- Locks a vertical slide: a hand lever turns the screw, which pushes a steel shoe against the dovetail. The shoe also hangs on the screw.
- Datum: the right side face of an aluminium block. Going in, there is a 16.5 mm bore to 13 mm deep, then an M8 thread to 29 mm, then the shoe, with a blind hole of 5.6 mm whose floor lies at 37 mm.
- Lever: bore 6 mm, 13 deep, its foot 8 mm outside the face, with a 3 mm cross hole 12 mm outside, parallel to the handle.
- Tight, the lever lies level and points to the rear. It opens upward by 30°, where a fixed M4 screw must stop it. That screw's flat tip is 8 mm deep, 4.5 mm behind the axis and 5 mm below it.
- The open lever must stay where it is left.
- Hand force: 35 N at 45 mm.
- 40 per year, indoors.

The lever gives 35 x 45 = 1.6 N m, and an M8 thread turns that into about 1.6/(0.2 x 0.008) = 1 kN. A blackened 42CrMo4 turning takes this on its 5.5 mm point: the chamfered end is 4.5 mm across and bears with 1000/15.9 = 63 MPa. The point is 10 mm long, so the shoe hangs on it. It is dressed at fitting until the tight lever lies level, which may take up to one pitch, 1.25 mm. A 9 mm point, which brings the head flush with the block's face, is too short for this: the head's outer part meets the stop screw after 0.5 mm. With 10 mm the head ends between 1 mm outside the face and 0.25 mm inside it, and clears the stop by at least 0.25 mm.

Thirteen millimetres of thread, 1.6 diameters, spread the load in the soft block. Opening by 30° draws the screw back only 0.1 mm, enough to free the slide.

Behind the thread a 16 mm head fills the bore. Its inner part is milled down to a lug 9 mm wide. After 30° the lug hangs straight down, and its flat side meets the stop's tip 4.5 mm from the axis. The outer part has a groove 2 mm wide and 14 mm in diameter for a 1.5 mm O-ring, squeezed by 0.25 mm, whose drag holds the open lever.

A 9 mm stem leads out to a 6 mm stub, cross-drilled for the lever's pin. The lever moves with the screw: depending on the dressing, its foot ends 7.75 to 9 mm outside the face and its cross hole 11.75 to 13 mm, so the 8 and 12 mm asked for are kept only to within 1 mm.

The model, in build123d:

```python
"""Clamp screw. z = 0 is the start of its thread, 27 to 28.25 mm inside the block's face when tight; z points outward and x to the rear. The point is dressed at fitting, so that the tight lever lies level."""

import math
from build123d import *

RIGHT, LEFT, BACK, FRONT, UP, DOWN = (1, 0, 0), (-1, 0, 0), (0, 1, 0), (0, -1, 0), (0, 0, 1), (0, 0, -1)
FAR = 400  # a cut that runs right through
ALL = (-FAR, FAR)
EDGE = 0.5  # broken edge and lead-in
PIN_FIT = 0.02
SLIP = 0.02
MODULE = 1
WORM_D = 16
BASE_Z = (2, 49)
PAD_Z = 50
SOLE_Z = (27, BASE_Z[1])
SOLE_BOLT_X = 278
SOLE_DOWEL_Y = 180
CROWN_Y = (210, 242)
SLIDE_HALF, SLIDE_Y, SLIDE_Z = 80, (151, CROWN_Y[0]), (514, 650)
CARRIAGE_HALF, CARRIAGE_Y, CARRIAGE_Z = 60, (136, 161.7), (470, 700)
DOVETAIL_Y = (162, 180)
HEIGHT_PIN = (24, 537)
LEVER_Y, LEVER_Z, LEVER_X = 174, 547, (88, 110)
CLAMP_TIP = 52
CLAMP_THREAD = 8
CLAMP_THREAD_L = 13
CLAMP_RELIEF_D = 6
CLAMP_RELIEF = 3
CLAMP_HEAD_D = 16
CLAMP_STEM_D = 9
CLAMP_STUB_D, CLAMP_STUB_L = 6, 12  # the lever is pinned to the stub
CLAMP_OPEN = 30  # degrees, from tight to the stop screw
CLAMP_LUG_W = 9
CLAMP_LUG_END = 22.5
CLAMP_BORE = 16.5
O_RING_D = 14
O_RING_GROOVE = (24, 26)
CLAMP_DOG_D, CLAMP_DOG_L = 5.5, 10  # the screw's point, on which the shoe hangs; dressing takes up to one pitch off it
DRIVE_FLOOR = -14.5
DRIVE_PLATE = 15
MOTOR_PLATE_T = 5
CHEEK_DOWEL_Y = -6
DRIVE_EAR = 19
NUT_BRACKET_L = 14
NUT_FIRST = 59
STOP_PIN_D = 4
STOP_PIN_L = 12
STOP_PIN_OUT = 5
XY_TRAVEL = 154
Z_RANGE = (-30, 10)
Z_TRAVEL = Z_RANGE[1] - Z_RANGE[0]
STAGE_Y = -36
BOTTOM_Z = (PAD_Z, 58)
TOP_Z = (104, 114)
X_DRIVE_AT, Y_DRIVE_AT = (-118, 145), (0, 82)
STAGE_BOLTS = [(x, y) for x in (-105, 105) for y in (-68, 68)]
PIVOT_Z = 342
PLATE_Z = (TOP_Z[1], 124)
SUPPORT_Y = (-165, -130)
UPRIGHT_Y = (129, 158)
ARM_Y = (112, 127)
ARM_DOWELS = [(-152, -21), (-152, 21)]
PIVOT_SPIGOT = 6
PIVOT_SCREW_R = 8
B_STOP_R, B_STOP_D = 23.5, 6
B_WHEEL_TEETH = 72
B_WORM_Y = 173.5
B_WORM_DROP = (WORM_D + B_WHEEL_TEETH * MODULE) / 2
B_MOTOR_X = 82
B_CHEEK_X = (46, 60)
B_CHEEK_Z = (20, 32)
B_LEG_L = B_MOTOR_X - B_CHEEK_X[1]
A_FLANGE_X = (-144, -137)
CHUCK_X = (A_FLANGE_X[1], -107)
PALLET_TURN = 45
HOLDER_PILOT_L = 10
HOLDER_PIN_R = 18
HEAD_Y = (-93, CARRIAGE_Y[0])
BACK_Y = (124, HEAD_Y[1])
Z_MOTOR_Z = 695
Z_SCREW_Y = BACK_Y[0] + DRIVE_FLOOR


def facing(point, z_way, x_way=None):
    """A place whose z points along z_way."""
    return Plane(point, x_dir=x_way or (BACK if z_way[0] else RIGHT), z_dir=z_way).location


def polar(r, degrees):
    return r * math.cos(math.radians(degrees)), r * math.sin(math.radians(degrees))


def both(half):
    return -half, half


def size(span):
    return span[1] - span[0]


def on_a(x, way=RIGHT):
    return facing((x, 0, PIVOT_Z), way)


def on_spindle(x):
    return on_a(x) * Rot(0, 0, PALLET_TURN)


def on_b(y, way=BACK):
    return facing((0, y, PIVOT_Z), way)


def on_worm(x, way=RIGHT):
    return facing((x, B_WORM_Y, PIVOT_Z - B_WORM_DROP), way, UP)


class Drive:
    """One screw drive: where it lies, its travel, and how much of it the nut has run."""

    def __init__(self, place, travel, run):
        self.place, self.travel, self.run = place, travel, run

    def at(self, z):
        return self.place * Pos(0, 0, z)

    @property
    def nut(self):
        return NUT_FIRST + self.run

    @property
    def tail(self):
        return NUT_FIRST + NUT_BRACKET_L + self.travel + STOP_PIN_D + EDGE

    @property
    def stops(self):
        ends = NUT_FIRST - STOP_PIN_D / 2, NUT_FIRST + NUT_BRACKET_L + self.travel + STOP_PIN_D / 2
        return [(0, DRIVE_FLOOR, z) for z in ends]


STAGE_AT = Pos(0, STAGE_Y, 0)
CHUCK_AT, HOLDER_AT, DRAWBAR_AT = (on_spindle(x) for x in (*CHUCK_X, CHUCK_X[1] - HOLDER_PILOT_L))
X_DRIVE = Drive(STAGE_AT * facing((*X_DRIVE_AT, TOP_Z[0] - DRIVE_PLATE), RIGHT, BACK), XY_TRAVEL, XY_TRAVEL / 2)
Y_DRIVE = Drive(STAGE_AT * facing((*Y_DRIVE_AT, BOTTOM_Z[1] + DRIVE_PLATE), FRONT, LEFT), XY_TRAVEL, XY_TRAVEL / 2)
Z_DRIVE = Drive(facing((0, Z_SCREW_Y, Z_MOTOR_Z), DOWN, RIGHT), Z_TRAVEL, Z_RANGE[1])
DRIVES = [X_DRIVE, Y_DRIVE, Z_DRIVE]
B_MOTOR_AT = on_worm(B_MOTOR_X, LEFT)
CLAMP_AT, LEVER_AT = (facing((x, LEVER_Y, LEVER_Z), RIGHT) for x in (CLAMP_TIP, LEVER_X[0]))


class Dowels:
    """The pins of one joint. Each seat lies on the face that they are pressed into, by the length `held`."""

    def __init__(self, d, length, held, seats, kind="Dowel"):
        self.d, self.length, self.held, self.seats, self.kind = d, length, held, seats, kind

    @property
    def piece(self):
        return f"{self.kind} {self.d}x{self.length}"


def seats_at(way, points, frames):
    return [frame * facing(point, way) for frame in frames or [Location()] for point in points]


def dowels(d, length, held, way, points, *frames, kind="Dowel"):
    return Dowels(d, length, held, seats_at(way, points, frames), kind)


DOWELS = {
    "soles": dowels(6, 20, 10, UP, [(x, SOLE_DOWEL_Y, SOLE_Z[0]) for x in both(SOLE_BOLT_X)]),
    "slide": dowels(6, 20, 10, FRONT, [(x, SLIDE_Y[1], SLIDE_Z[0] + 52) for x in both(SLIDE_HALF - 10)]),
    "height stop": dowels(6, 20, 16, BACK, [(HEIGHT_PIN[0], DOVETAIL_Y[1], HEIGHT_PIN[1])], kind="Pull dowel"),
    "lever": dowels(3, 10, 10, RIGHT, [(5, 0, 4)], LEVER_AT),
    "head": dowels(6, 12, 6, FRONT, [(x, CARRIAGE_Y[0], CARRIAGE_Z[0] + 106) for x in both(CARRIAGE_HALF - 10)]),
    "stage": dowels(6, 12, 6, UP, [(x, 0, PAD_Z) for x in both(STAGE_BOLTS[-1][0])], STAGE_AT),
    "trunnion": dowels(6, 12, 6, UP, [(x, 20, PLATE_Z[0]) for x in both(110)]),
    "support": dowels(6, 12, 6, DOWN, [(x, sum(SUPPORT_Y) / 2, PLATE_Z[1]) for x in both(50)]),
    "upright": dowels(6, 12, 6, DOWN, [(x, sum(UPRIGHT_Y) / 2, PLATE_Z[1]) for x in both(100)]),
    **{f"{name} arm": dowels(6, 16, 9, way, [(x, way[1] * ARM_Y[0], PIVOT_Z + z) for x, z in ARM_DOWELS]) for name, way in (("front", FRONT), ("rear", BACK))},
    **{f"{axis} stops": dowels(STOP_PIN_D, STOP_PIN_L, STOP_PIN_L - STOP_PIN_OUT, BACK, drive.stops, drive.place) for axis, drive in zip("xyz", DRIVES)},
    **{f"{axis} cheeks": dowels(3, 10, 6, DOWN, [(x, CHEEK_DOWEL_Y, MOTOR_PLATE_T) for x in both(DRIVE_EAR)], drive.place) for axis, drive in zip("xyz", DRIVES)},
    "b cheeks": dowels(4, 12, 6, DOWN, [(x, CHEEK_DOWEL_Y, B_LEG_L) for x in both(sum(B_CHEEK_Z) / 2)], B_MOTOR_AT),
    "b stop": dowels(B_STOP_D, 16, 10, UP, [(B_STOP_R, 0, 0)], on_b(ARM_Y[1])),
    "b shaft": dowels(4, 12, 6, UP, [(*polar(PIVOT_SCREW_R, angle), -PIVOT_SPIGOT) for angle in both(30)], on_b(ARM_Y[1])),
    "holder": dowels(4, 12, 8, UP, [(HOLDER_PIN_R, 0, 0)], HOLDER_AT),
}
CUT = Mode.SUBTRACT
ON_END = (Align.CENTER, Align.CENTER, Align.MIN)


def across(axis, at):
    return {"X": Plane.YZ.offset(at), "Y": Plane.XZ.offset(-at), "Z": Plane.XY.offset(at)}[axis]


def pad(sketch, axis, span, mode=Mode.ADD, place=Location()):
    """Extrudes a sketch along an axis."""
    way = (Rot(*place.orientation) * Pos({"X": RIGHT, "Y": BACK, "Z": UP}[axis])).position
    extrude(place * (across(axis, min(span)) * sketch), abs(size(span)), dir=way, mode=mode)


def outline(*corners):
    """A polygon; a third number rounds that corner."""
    with BuildSketch() as sketch:
        with BuildLine():
            Polyline([corner[:2] for corner in corners], close=True)
        make_face()
        for u, v, *radius in corners:
            if any(radius):
                fillet(sketch.vertices().sort_by_distance((u, v, 0))[0], radius[0])
    return sketch.sketch


def discs(d, *places):
    with BuildSketch() as sketch, Locations(*places or [(0, 0)]):
        Circle(d / 2)
    return sketch.sketch


def slot(start, end, width):
    with BuildSketch() as sketch:
        SlotCenterPoint((Vector(start) + Vector(end)) / 2, end, width)
    return sketch.sketch


def turn(*profile, mode=Mode.ADD):
    """Revolves (diameter, z) points about Z; the profile is closed along the axis."""
    points = [(0, profile[0][1]), *[(d / 2, *rest) for d, *rest in profile], (0, profile[-1][1])]
    revolve(Plane.XZ * outline(*points), Axis.Z, mode=mode)


def shaft(start, *steps, edge=EDGE, blend=()):
    """A stepped round along Z with chamfered ends; each step is (diameter, z of its end). The corners in `blend` are rounded."""
    begins = [start + edge, *[z for _, z in steps[:-1]]]
    ends = [*begins[1:], steps[-1][1] - edge]
    flanks = [(d, z, EDGE * ((d, z) in blend)) for (d, _), span in zip(steps, zip(begins, ends)) for z in span]
    turn((steps[0][0] - 2 * edge, start), *flanks, (steps[-1][0] - 2 * edge, steps[-1][1]))


def holes(d, span, places, piece=Location()):
    """Round holes along the z of each place, in the piece that lies at `piece`."""
    with Locations([piece.inverse() * place * Pos(0, 0, span[0]) for place in places]):
        Cylinder(d / 2, size(span), align=ON_END, mode=CUT)


shoulder, hub, pin = CLAMP_THREAD_L + CLAMP_RELIEF, LEVER_X[0] - CLAMP_TIP, DOWELS["lever"]
with BuildPart() as screw:
    shaft(-CLAMP_DOG_L, (CLAMP_DOG_D, 0), (CLAMP_THREAD, CLAMP_THREAD_L), (CLAMP_RELIEF_D, shoulder), (CLAMP_HEAD_D, SLIDE_HALF - CLAMP_TIP), (CLAMP_STEM_D, hub),
          (CLAMP_STUB_D - SLIP, hub + CLAMP_STUB_L), blend=[(CLAMP_DOG_D, 0)])
    pad(discs(CLAMP_BORE) - discs(O_RING_D), "Z", O_RING_GROOVE, CUT)
    pad(discs(CLAMP_HEAD_D) - slot((0, 0), polar(CLAMP_HEAD_D, -90 - CLAMP_OPEN), CLAMP_LUG_W), "Z", (shoulder, CLAMP_LUG_END), CUT)
    holes(pin.d - PIN_FIT, ALL, pin.seats, CLAMP_AT)

result = screw.part
```
